This oil-tight case joins a petrol engine to a plunger pump and encloses the gears between them. The pump, about 6 kg, hangs from it. 50 a year.

Datum: the pump flange's face, on the pump crank's axis.
- The pump gear is 100 mm over its teeth. The crank's end reaches 20 mm into the case.
- The engine's axis is 63 mm to one side. The gears have about 0.1 mm of play, so this distance matters.
- The pinion is 30 mm over its teeth. Its 25 mm hub ends 24 mm from the datum, and the engine's 20 mm shaft goes on from there.
- Engine face, 29 mm from the datum: a pilot recess 41.3 mm wide and 3 deep, and four M8 on a 92 mm circle, at 45 degrees to the line of centres.
- The pump's flange will copy your outline.

The teeth press on each other with 440 N, and the engine shakes the case.

At 50 a year a casting pattern doesn't pay, so the case is milled from a 6061 block.

Its outline is a pear, 124 mm round the gear and 64 mm round the pinion. An 11 mm wall takes seven M5 threads for the pump and leaves 1 mm round the gear's teeth. The room is 21 mm deep, 1 mm past the crank's end. An 8 mm floor closes it toward the engine.

A 41.25 mm spigot, 2.5 mm high, centres the case on the engine, and two 5 mm dowels place the pump. Dowel holes and shaft hole are cut in one set-up, and the spigot is then centred on the shaft hole, which holds the 63 mm. The shaft hole is 28 mm, 1.5 mm clear of the pinion's hub.

Two of the engine's screws fall inside the gear's room, so their heads are sunk in the floor behind the gear. The other two fall outside the pear and get ears on the floor.

The part in CadQuery (millimetres):

```python
"""Gear case. Sits in the engine's pilot and is open toward the pump; z runs to the engine, and x from the pump's crank to the engine's."""

import math
import cadquery as cq

SIDES = (-1, 1)


def polar(r, angle, start=(0, 0)):
    return start[0] + r * math.cos(math.radians(angle)), start[1] + r * math.sin(math.radians(angle))


def ring_of(diameter, count, start=0):
    """Points on a bolt circle."""
    return [polar(diameter / 2, start + k * 360 / count) for k in range(count)]


MODULE = 1
PINION_TEETH = 28
GEAR_TEETH = 98
GEAR_CENTRES = MODULE * (PINION_TEETH + GEAR_TEETH) / 2
GEAR_CASE_D = 124
GEAR_CASE_L = 29
PINION_CASE_D, GEAR_CASE_WALL, GEAR_CASE_FLOOR, GEAR_CASE_EAR = 64, 11, 8, 24
GEAR_BOLT_R = (GEAR_CASE_D - GEAR_CASE_WALL) / 2
GEAR_CASE_BOLTS = [polar(GEAR_BOLT_R, s * a) for a in (80, 130) for s in SIDES] + [(54, s * 35) for s in SIDES] + [(GEAR_CENTRES + (PINION_CASE_D - GEAR_CASE_WALL) / 2, 0)]
DOWELS, GEAR_BOLT_DEPTH = [polar(GEAR_BOLT_R, s * 105) for s in SIDES], 15
DOWEL_D, DOWEL_L = 5, 12  # they keep the gears' centres
ENGINE_PILOT = (41.3, 3)
ENGINE_THREADS = ring_of(92, 4, 45)
ENGINE_SCREWS = [(GEAR_CENTRES + x, y) for x, y in ENGINE_THREADS]
SHAFT_CAP_BORE = 28


def gear_case_outline(z=0):
    """Round the wheel at the origin and the pinion on +x."""
    big, small = GEAR_CASE_D / 2, PINION_CASE_D / 2
    tangent = math.degrees(math.acos((big - small) / GEAR_CENTRES))
    near, far = [[polar(r, s * tangent, (x, 0)) for s in SIDES] for r, x in ((big, 0), (small, GEAR_CENTRES))]
    return (
        cq.Workplane("XY", origin=(0, 0, z))
        .moveTo(*near[0])
        .threePointArc((-big, 0), near[1])
        .lineTo(*far[1])
        .threePointArc((GEAR_CENTRES + small, 0), far[0])
        .close()
    )


room = GEAR_CASE_L - GEAR_CASE_FLOOR
ear_x, ear_y = [v + GEAR_CASE_EAR / 2 for v in ENGINE_SCREWS[0]]

ears = (
    cq.Workplane("XY", origin=(0, 0, room))
    .rect(ear_x, 2 * ear_y, centered=(False, True))
    .extrude(GEAR_CASE_FLOOR)
    .edges("|Z and >X")
    .fillet(GEAR_CASE_EAR / 2)
)
floor = (
    gear_case_outline(room)
    .extrude(GEAR_CASE_FLOOR)
    .union(ears)
    .edges("|Z")
    .filter(lambda e: e.Center().x < GEAR_CENTRES and abs(abs(e.Center().y) - ear_y) < 0.01)
    .fillet(20)
)

hollow_r = GEAR_CASE_D / 2 - GEAR_CASE_WALL
hollow = (
    cq.Workplane("XY")
    .circle(hollow_r)
    .extrude(room)
    .union(cq.Workplane("XY").center(GEAR_CENTRES, 0).circle(PINION_CASE_D / 2 - GEAR_CASE_WALL).extrude(room))
    .union(cq.Workplane("XY").pushPoints(ENGINE_SCREWS[1:3]).circle(10.5).extrude(room))
    .edges("|Z")
    .filter(lambda e: abs(e.Center().y) > 1 and abs(math.hypot(e.Center().x, e.Center().y) - hollow_r) < 0.01)
    .fillet(4)
)

pilot = (
    cq.Workplane("XY", origin=(GEAR_CENTRES, 0, GEAR_CASE_L))
    .circle((ENGINE_PILOT[0] - 0.05) / 2)
    .extrude(ENGINE_PILOT[1] - 0.5)
)
bore = (
    cq.Workplane("XY", origin=(GEAR_CENTRES, 0, 0))
    .circle(SHAFT_CAP_BORE / 2)
    .extrude(GEAR_CASE_L + ENGINE_PILOT[1])
)

case = gear_case_outline().extrude(room).union(floor).cut(hollow).union(pilot).cut(bore)

# the engine's screws go in from the gears' room
case = (
    case.copyWorkplane(cq.Workplane(cq.Plane((0, 0, room), (1, 0, 0), (0, 0, -1))))
    .pushPoints(ENGINE_SCREWS)
    .cskHole(9, 18.4, 90, depth=GEAR_CASE_FLOOR)
)

# M5 threads, drilled 2.2 deeper than the thread, and the dowels' holes
case = (
    case.copyWorkplane(cq.Workplane("XY"))
    .pushPoints(GEAR_CASE_BOLTS)
    .circle(5 / 2)
    .cutBlind(GEAR_BOLT_DEPTH)
    .pushPoints(GEAR_CASE_BOLTS)
    .circle(4.2 / 2)
    .cutBlind(GEAR_BOLT_DEPTH + 2.2)
    .pushPoints(DOWELS)
    .circle((DOWEL_D - 0.02) / 2)
    .cutBlind(DOWEL_L / 2)
    .pushPoints(DOWELS)
    .circle((DOWEL_D - 0.2) / 2)
    .cutBlind(DOWEL_L / 2 + 1)
)

result = case
```
